Design the outlet in the floor of a chiller's bath, where the drain hose is attached.

Take the underside of the bath's floor as datum and measure downward. The floor is 316 sheet, 1 mm thick, with a 10.2 mm hole. Below it lie 20 mm of foam, with a passage that widens from 14 mm at the foam's lower face to 14.4 mm at the bath. The foam is fitted after the outlet.

The hose is FKM, 8 mm bore and 12 mm outside, held by a clamp 6 mm wide. Hose and clamp must sit below the foam. The hose starts to bend 50 mm down. It leads to a valve with a 5 mm bore.

Pressure is at most 0.05 bar, with water, glycol or ethanol between −30 and 80 °C. The joint with the bath must stay tight for life, and no pocket of liquid should remain above it. 2,000 a year.

A joint that stays tight for life on thin 316 sheet means a weld, so the stub is 316 too. It is round throughout and turned from bar.

A 10 mm spigot, 1 mm long, fills the floor's hole and ends flush with the inside, so no rim holds liquid back. The 14 mm flange behind it stops against the underside and sets the height for welding. It fits the passage at its wide end.

Three barbs lie between 25.5 and 42 mm down. The hose and clamp are thus clear of the foam, and the stub ends before the hose bends. The crests are 9.4 mm and stretch the 8 mm hose by about 17%, ample at 0.05 bar as long as the rubber is supple. At −30 °C it isn't: ordinary FKM stiffens below about −15 °C, and the clamped joint can then leak. The hose must change to EPDM of the same size, which stays supple at −30 °C and withstands all three liquids. The stub stays as it is.

The bore is 6 mm. That leaves a 1 mm wall at the barbs' roots and is still wider than the valve, so the stub doesn't limit the draining.

The model, in FreeCAD:

```python
"""Drain stub."""

import FreeCAD as App
import Part
from FreeCAD import Vector


def barbs(root, crest, tip, count=3, pitch=5.5):
    """Outline of a hose barb that ends at z = tip."""
    rise = (crest - root) / 2
    return [p for k in range(count, 0, -1) for p in ((root / 2, tip - k * pitch), (crest / 2, tip - k * pitch + rise))] + [(root / 2, tip)]


DRAIN_STUB = [(3, -1), (5, -1), (5, 0), (7, 0), (7, 2), (4, 2), *barbs(8, 9.4, 42), (3, 42)]
profile = DRAIN_STUB

points = [Vector(r, 0, z) for r, z in profile]
face = Part.Face(Part.makePolygon(points + points[:1]))
piece = face.revolve(Vector(0, 0, 0), Vector(0, 0, 1), 360)

result = piece
Part.show(result)
```
